Six identical pieces form the closed hexagonal housing of a garden fire pit. Heights run from the housing's lower face, distances from its vertical axis.

- Above: a top plate, underside at 279.2 mm, spot welded on. Its skirt is 613.4 mm across flats inside.
- Below: a base ring whose flat flange covers 267.6 to 297.6 mm from the axis, with a screw at 285 mm in the middle of each side.
- Each screw enters an M6 rivet nut in this piece: body 8.9 mm, head 13 x 1.5 mm. The head must not stand below the lower face.
- A hot bowl passes inside; keep 230 mm from the axis free.
- The six pieces together admit at least 550 cm² of air, low down.
- Load: 270 N downward, shared by six.
- Outdoors, warm, seen from all sides.
- 120,000 a year.

At 120,000 a year a progressive die pays. It makes the panel from 0.8 mm DC01, painted after the ring is welded.

The ring is 612.2 mm across flats, 0.6 mm a side inside the skirt. A 15 mm top flange takes the plate's spot welds. The bottom flange reaches in 40 mm, so it covers the whole base flange. The outer faces of the two walls stand 38.5 mm apart, and 45 N a side bends this flange at about 50 MPa, well below yield.

A dimple 1.5 mm deep sinks the nut's head flush, round a 9 mm hole. Nine slots of 16 x 72 mm give 104 cm² a panel, 622 cm² in all. They start 20 mm up, clear of the bend, with 23 mm bars between them.

One end carries an 11 mm lap, bent 60 degrees to lie behind the next panel for spot welding. The flanges are mitred and leave about 1.6 mm between neighbours.

The part in FreeCAD (millimetres):

```python
"""Side panel."""

from math import radians, sin, cos, tan
import FreeCAD as App
import Part
from FreeCAD import Vector

HEIGHT, SIDES = 380, 6
CORNER = 360 / SIDES
MITRE = tan(radians(CORNER / 2))
THIN = 0.8
TOP_AF = 615
BASE_H = 100
SKIRT_PLAY = 0.6  # a side, over the welded ring of panels
PANEL_AF, PANEL_H = TOP_AF - 2 * (THIN + SKIRT_PLAY), HEIGHT - BASE_H - THIN
SLOTS, SLOT_W, SLOT_H, SLOT_PITCH, SLOT_Z = 9, 16, 72, 39, 20
PANEL_FOOT, PANEL_HEAD = 40, 15  # inward flanges
LAP, LAP_INSET = 11, 4  # spot welded behind the next panel
BOLT_R = 285
NUT_HOLE = 9
NUT_HEAD_H = 1.5
DIMPLE_D = 15


def half_web(across_flats, t):
    """From a panel's middle to where its lap starts to bend."""
    return (across_flats / 2 - 2 * t) * MITRE - t / sin(radians(CORNER))


def long_edges(shape, y):
    """The edges that run along x at that y."""
    return [
        e for e in shape.Edges
        if e.BoundBox.XLength > 1 and abs(e.CenterOfMass.y - y) < 1e-4
    ]


def hexagon_side(across_flats, height, t, foot, head):
    """One side of a hexagon, outer face on y = 0, with mitred inward flanges and a lap at +x."""
    half, reach = half_web(across_flats, t), max(foot, head)
    mitre = [(half, -t), (half, 2 * t), (half - reach * MITRE, 2 * t + reach)]

    def bend(radius, angle):
        """A point on the lap's bend, at that angle from its start."""
        a = radians(angle)
        return Vector(half + radius * sin(a), 2 * t - radius * cos(a), LAP_INSET)

    profile = [
        (foot, 0), (0, 0), (0, height), (head, height),
        (head, height - t), (t, height - t), (t, t), (foot, t), (foot, 0),
    ]
    wire = Part.makePolygon([Vector(-across_flats / 2, y, z) for y, z in profile])
    side = Part.Face(wire).extrude(Vector(across_flats, 0, 0))
    side = side.makeFillet(t, long_edges(side, t))
    side = side.makeFillet(2 * t, long_edges(side, 0))

    outline = mitre + [(-x, y) for x, y in mitre[::-1]] + mitre[:1]
    wire = Part.makePolygon([Vector(x, y, 0) for x, y in outline])
    ends = Part.Face(wire).extrude(Vector(0, 0, height))

    outer, inner = bend(2 * t, CORNER), bend(t, CORNER)
    along = Vector(cos(radians(CORNER)), sin(radians(CORNER)), 0) * LAP
    tip = Part.makePolygon([outer, outer + along, inner + along, inner])
    web = Part.makePolygon([
        bend(t, 0), Vector(0, t, LAP_INSET), Vector(0, 0, LAP_INSET), bend(2 * t, 0),
    ])
    wire = Part.Wire(
        [Part.Arc(bend(2 * t, 0), bend(2 * t, CORNER / 2), outer).toShape()]
        + tip.Edges
        + [Part.Arc(inner, bend(t, CORNER / 2), bend(t, 0)).toShape()]
        + web.Edges
    )
    lap = Part.Face(wire).extrude(Vector(0, 0, height - 2 * LAP_INSET))
    return side.common(ends).fuse(lap).removeSplitter()


slot = Part.makeBox(SLOT_W, THIN, SLOT_H, Vector(-SLOT_W / 2, 0, SLOT_Z))
slot = slot.makeFillet(
    THIN, [e for e in slot.Edges if abs(e.tangentAt(e.FirstParameter).y) > 0.9]
)
slots = [
    slot.translated(Vector((i - (SLOTS - 1) / 2) * SLOT_PITCH, 0, 0)) for i in range(SLOTS)
]

bolt = Vector(0, PANEL_AF / 2 - BOLT_R, 0)
dimple = Part.makeCone(DIMPLE_D / 2 + NUT_HEAD_H, DIMPLE_D / 2, NUT_HEAD_H, bolt)
nut_hole = Part.makeCylinder(NUT_HOLE / 2, NUT_HEAD_H + THIN, bolt)

panel = (
    hexagon_side(PANEL_AF, PANEL_H, THIN, PANEL_FOOT, PANEL_HEAD)
    .cut(Part.makeCompound(slots))
    .fuse(dimple.translated(Vector(0, 0, THIN)))
    .cut(dimple)
    .cut(nut_hole)
    .removeSplitter()
)

result = panel
Part.show(result)
```
